- Holds a small camera above the electronics of an indoor quadcopter and takes the press of a hand.
- Datum: floor under the aircraft's centre; x left, y aft, z up, mm.
- Camera: 4.3 g, boards 14.6 wide x 12.7 high, lens barrel 10.2 across. Axis at x 0, z 33.25, looking forward; inserted from behind and glued in.
- Supports: two saddles at x ±17, 7 long, top z 22.35, each with two ridges 0.3 high that may be crushed.
- Pegs: 2.2 wide at the root and 1.8 at the tip, from x ±18.5 out to ±20.2, flat underside z 17, sloped top ending at z 19.3.
- Propeller guards: centres (±23, ±23), lip radius 18.2, top z 22.5. They must not carry the load.
- Electronics: keep above z 25 within x ±13. Motor leads rise beside them, out to x ±14.4; keep the feet clear.
- Load: 20 N down on the top, 7.8 off centre.
- Removable by hand; 1,000 a year.

An open pocket on two springing legs suits printing, here in ABS on the front face. The layers then run along the legs, and nothing needs support.

The legs are 1.5 mm thick and 9 mm deep. To pass the pegs they spread 1.7 mm over about 20 mm, a strain near 1%. A window in each leg closes under its peg with a flat sill, so an upward pull does not cam it off. The feet stand on the ridges and are relieved by 0.3 mm over the guards.

The nearer foot takes 14.6 N, which bends the roof beside the pocket with 14.6 x 8 = 117 N mm. A plain 1.5 mm plate would see 35 MPa there; a haunch, 3 mm deep at the back, brings it to about 11 MPa.

The pocket gives the boards 0.2 mm a side. It is open below the lens, so a 1.2 mm floor ties its halves. Without it the thin strip over the lens would carry all the bending, at about 80 MPa.

The part in CadQuery (millimetres):

```python
"""Camera bridge."""

import math
import cadquery as cq

DUCT_TOP = 22.5
LEAD_IN = 0.3
RIB_TOP = 17
SIDE_POST_X, SIDE_POST_R = 17, 1.5
PEG_W = 2.2
PEG_TIP = 20.2
PEG_TIP_H = 0.6
PEG_H = PEG_TIP_H + PEG_TIP - SIDE_POST_X - SIDE_POST_R  # its top is a ramp of 45 degrees
BRIDGE_HALF_W, BRIDGE_DEPTH, BRIDGE_T = 20, 9, 1.5
LEG_BOTTOM, LEG_RAMP, BRIDGE_ROUND = 14.5, 1, 0.6
EAVE_Z, ROOF_SLOPE = 38, 8
FOOT_OUT, FOOT_IN, FOOT_T, FOOT_HEEL = 24.5, 14.8, 1.3, 2
FOOT_RELIEF = 0.3  # the outer flange stays off the propeller guards, so that a knock goes into the saddle
POCKET_HALF_W, POCKET_BOTTOM, POCKET_TOP, POCKET_LIP, POCKET_MOUTH = 9, 25.5, 41, 1.2, 11.2
HAUNCH = 3  # under each roof plate, deepest at the back of the pocket
FLOOR_FRONT = -1.5  # a floor under the camera ties the two halves
SILL_LEAD_L, SILL_LEAD_H = 0.6, 0.4  # the window's sill is flat; a pinch on the legs draws it under the peg over this lead-in
ROOF_BLEND = 0.8  # between roof plate and pocket
PRINT_PLAY = 0.2
CAMERA_AT = (0, -BRIDGE_DEPTH / 2 + BRIDGE_T, (POCKET_BOTTOM + POCKET_TOP) / 2)
CAMERA_W = 14.6

front, back = -BRIDGE_DEPTH / 2, BRIDGE_DEPTH / 2
leg_in = BRIDGE_HALF_W - BRIDGE_T
room_w, room_h = CAMERA_W + 2 * PRINT_PLAY, POCKET_TOP - POCKET_BOTTOM - 2 * POCKET_LIP
roof = lambda x: EAVE_Z + (BRIDGE_HALF_W - x) * math.tan(math.radians(ROOF_SLOPE))

# roof plate and leg
bridge = (
    cq.Workplane("XZ")
    .polyline([
        (POCKET_HALF_W, roof(POCKET_HALF_W)),
        (POCKET_HALF_W, roof(POCKET_HALF_W) - BRIDGE_T),
        (leg_in, roof(leg_in) - BRIDGE_T),
        (leg_in, LEG_BOTTOM + LEG_RAMP),
        (leg_in + LEG_RAMP * 0.6, LEG_BOTTOM),
        (BRIDGE_HALF_W, LEG_BOTTOM),
        (BRIDGE_HALF_W, EAVE_Z),
    ])
    .close()
    .extrude(back, both=True)
    .edges("|Y")
    .filter(lambda e: e.Center().x > POCKET_HALF_W + 1 and e.Center().z > DUCT_TOP)
    .fillet(BRIDGE_ROUND)
)

# the foot stands on the saddle's ridges
foot = (
    cq.Workplane("XY", origin=(0, 0, DUCT_TOP))
    .polyline([
        (FOOT_OUT, front),
        (FOOT_OUT, back + FOOT_HEEL),
        (BRIDGE_HALF_W + 1, back + FOOT_HEEL),
        (BRIDGE_HALF_W, back),
        (leg_in, back),
        (FOOT_IN, back - BRIDGE_T),
        (FOOT_IN, front + leg_in - FOOT_IN),
        (leg_in, front),
    ])
    .close()
    .extrude(FOOT_T)
)
relief = cq.Workplane("XY", origin=(BRIDGE_HALF_W, 0, DUCT_TOP)).box(
    FOOT_OUT, 2 * BRIDGE_DEPTH, FOOT_RELIEF, centered=(False, True, False)
)
bridge = bridge.union(foot).cut(relief)

root, end = POCKET_HALF_W, leg_in - BRIDGE_ROUND
sections = [
    cq.Wire.makePolygon(
        [
            cq.Vector(root, y, roof(root) - BRIDGE_T / 2),
            cq.Vector(root, y, roof(root) - BRIDGE_T - depth),
            cq.Vector(end, y, roof(end) - BRIDGE_T),
            cq.Vector(end, y, roof(end) - BRIDGE_T / 2),
        ],
        close=True,
    )
    for y, depth in ((front, 0), (back, HAUNCH))
]
bridge = bridge.union(cq.Workplane(obj=cq.Solid.makeLoft(sections, True)))

# window for the peg
lintel = RIB_TOP + PEG_H + PRINT_PLAY
window = (
    cq.Workplane("XZ")
    .polyline([
        (leg_in, RIB_TOP - SILL_LEAD_H),
        (leg_in + SILL_LEAD_L, RIB_TOP),
        (BRIDGE_HALF_W, RIB_TOP),
        (BRIDGE_HALF_W, lintel),
        (leg_in, lintel),
    ])
    .close()
    .extrude(PEG_W / 2, both=True)
)
bridge = bridge.cut(window).mirror("YZ", union=True)

pocket = (
    cq.Workplane("XY", origin=(0, 0, CAMERA_AT[2]))
    .box(2 * POCKET_HALF_W, BRIDGE_DEPTH, POCKET_TOP - POCKET_BOTTOM)
    .edges("|Y")
    .fillet(BRIDGE_ROUND)
)
bridge = (
    bridge.union(pocket)
    .edges("|Y")
    .filter(lambda e: abs(abs(e.Center().x) - POCKET_HALF_W) + abs(e.Center().z - roof(POCKET_HALF_W)) < 0.01)
    .fillet(ROOF_BLEND)
)

# the camera's room, open at the back and between the lips
room = cq.Workplane("XZ", origin=CAMERA_AT).rect(room_w, room_h).extrude(-BRIDGE_DEPTH)
mouth = cq.Workplane("XZ", origin=CAMERA_AT).rect(POCKET_MOUTH, 2 * POCKET_TOP).extrude(-BRIDGE_DEPTH)
bridge = bridge.cut(room).cut(mouth)

# lead-in for the camera
lead_in = (
    cq.Workplane("XZ", origin=(0, back - LEAD_IN, CAMERA_AT[2]))
    .rect(room_w, room_h)
    .workplane(offset=-LEAD_IN)
    .rect(room_w + 2 * LEAD_IN, room_h + 2 * LEAD_IN)
    .loft()
)
bridge = bridge.cut(lead_in)

# the arch for the lens
lens = (
    cq.Workplane("XZ", origin=(0, 0, CAMERA_AT[2]))
    .moveTo(-POCKET_MOUTH / 2, POCKET_BOTTOM - POCKET_TOP)
    .lineTo(POCKET_MOUTH / 2, POCKET_BOTTOM - POCKET_TOP)
    .lineTo(POCKET_MOUTH / 2, 0)
    .threePointArc((0, POCKET_MOUTH / 2), (-POCKET_MOUTH / 2, 0))
    .close()
    .extrude(BRIDGE_DEPTH)
)
floor = cq.Workplane("XY", origin=(0, FLOOR_FRONT, POCKET_BOTTOM)).box(
    POCKET_MOUTH, back - LEAD_IN - FLOOR_FRONT, POCKET_LIP, centered=(True, False, False)
)
bridge = bridge.cut(lens).union(floor)

result = bridge
```
